Each driving camera on an outdoor robot needs a hood against sun and rain.

- The camera body is 104 mm long, 46 mm high and 42 mm wide.
- Its top has two M3 threads on the centre line, 18 and 78 mm behind the front.
- The lens is 23 mm below the top, in the middle of the front. A cone of 35° to each side of its axis, from the middle of the front face, stays clear.
- On one side a 22 mm tilt shaft enters, 32 mm below the top. A fixed column stands 6 mm from that side, and the hood tilts past it with the camera.
- Operators should spot the cameras easily.
- Three go on each robot, so 18 a year.

A hood carries almost no load, so thin sheet is enough. It is cut by laser from 1.5 mm 5052-H32, folded twice and painted yellow.

The sheet lies on the camera's top under two M3 screws and is 130 mm long. It reaches 22 mm ahead of the front. From the lens's middle, the top edge and both sides then lie about 46° off the axis, outside the 35° cone.

Each side hangs 1.75 mm off the camera body. On the shaft's side the outer face is 3.25 mm from the camera, which leaves 2.75 mm to the fixed column. That side stops 18 mm below the camera's top, 3 mm above the tilt shaft. The free side has nothing in its way and hangs down 40 mm for more shade.

The part in OpenSCAD (millimetres):

```openscad
// Camera hood. x points ahead and y up, from the tilt axis at the camera's side by the column; the camera's top is at y = 32 and its front at x = 68.

$fn = 96;
eps = 0.01;

CLEAR_3 = 3.4;  // clearance hole

CAMERA_FRONT = 68;
HOOD_SCREWS = [[-10, 32, 21], [50, 32, 21]];

HOOD_BACK = -40;
HOOD_LENGTH = CAMERA_FRONT + 62;
THICKNESS = 1.5;
BEND = 1.5;  // inner radius

// The sheet's middle line
SIDES = [-2.5, 44.5];
TOP = 32.75;
ENDS = [14, -8];  // lower ends of the two sides


// The section of the folded sheet, with z to the right and y up.
module strip() {
    inset = THICKNESS / 2 + BEND;
    outer = BEND + THICKNESS;
    width = SIDES[1] - SIDES[0];

    difference() {
        offset(r = outer) bend_centres(inset);
        offset(r = BEND) bend_centres(inset);

        // Open the bottom and shorten the first side
        translate([SIDES[0] - outer, ENDS[1] - 2 * outer])
            square([width + 2 * outer, 2 * outer]);
        translate([SIDES[0] - outer, ENDS[1] - 2 * outer])
            square([width / 2, ENDS[0] - ENDS[1] + 2 * outer]);
    }
}

module bend_centres(inset) {
    translate([SIDES[0] + inset, ENDS[1]])
        square([SIDES[1] - SIDES[0] - 2 * inset, TOP - inset - ENDS[1]]);
}


difference() {
    translate([HOOD_BACK + HOOD_LENGTH, 0, 0])
        rotate([0, -90, 0])
            linear_extrude(HOOD_LENGTH) strip();

    for (place = HOOD_SCREWS)
        translate(place)
            rotate([-90, 0, 0])
                translate([0, 0, -eps])
                    cylinder(d = CLEAR_3, h = THICKNESS + 2 * eps);
}
```
